Near each corner of a pallet shuttle a laser distance sensor looks along the lane for its end, and this part holds it on the end panel, 600 a year. The sensor is a barrel 18 mm in diameter and 50 long with its cable at the back; its axis lies 19 above the running surface. On that axis the 4.76 mm thick panel has a 12 mm hole, closed by a grommet with a 14.5 flange 1.5 thick, and M4 threads 21 above it and 6.5 to each side. From 14 above the axis upward a bumper's sheet leaves 57.7 in front of the panel; the sensor must aim straight and be exchangeable from the front.

A straight aim calls for a long bore square to a flat back, so this is a milled block and not a bent clip. It is sawn from 6061-T6 flat bar of 31.75 by 44.45, so only the ends need facing, to a depth of 57. That stays 0.7 behind the bumper's sheet, and the block ends 3.1 above the running surface.

The sensor slides from the front into a bore of 18.5 until it meets a floor 6 thick. Its face then lies 1 inside the block, safe from a knock. A hole of 15 through the floor passes the cable and gives the grommet's flange room. An M4 set screw from the side, 38 from the back, clamps the barrel.

The two M4 screws sit in deep counterbores with 25.5 of metal under their heads, so screws of 30 reach 4.5 into the panel.

CAD program (FreeCAD, mm):

```python
"""Sensor holder. About the sensor's axis, its back on z = 0; +y is up."""

import FreeCAD as App
import Part
from FreeCAD import Vector

CLEAR = {3: 3.4, 4: 4.5, 5: 5.5, 6: 6.6, 8: 9, 10: 11}  # ISO 273 medium
HOLDER_W = 31.75
HOLDER_H = 44.45
HOLDER_D = 57
HOLDER_BORE = 18.5
HOLDER_FLOOR = 6
HOLDER_RECESS = (24, 3)
HOLDER_WAY = 15
HOLDER_SCREWS, HOLDER_GRIP, HOLDER_SINK, HOLDER_SET = [(-6.5, 21), (6.5, 21)], 25.5, 8, 38


def rods(d, length, way, *starts):
    """Round bosses of one size, from each start along way."""
    return [Part.makeCylinder(d / 2, length, Vector(*start), Vector(*way)) for start in starts]


half = HOLDER_W / 2
holder = Part.makeBox(HOLDER_W, HOLDER_H, HOLDER_D, Vector(-half, -half, 0))

holes = rods(HOLDER_WAY, HOLDER_D, (0, 0, 1), (0, 0, 0))
holes += rods(HOLDER_BORE, HOLDER_D, (0, 0, 1), (0, 0, HOLDER_FLOOR))
holes += rods(*HOLDER_RECESS, (0, 0, -1), (0, 0, HOLDER_D))
mouths = [(x, y, HOLDER_D) for x, y in HOLDER_SCREWS]
holes += rods(CLEAR[4], HOLDER_D, (0, 0, -1), *mouths)
holes += rods(HOLDER_SINK, HOLDER_D - HOLDER_GRIP, (0, 0, -1), *mouths)
holes += rods(4, half, (1, 0, 0), (0, 0, HOLDER_SET))

for hole in holes:
    holder = holder.cut(hole)

result = holder.removeSplitter()
Part.show(result)
```
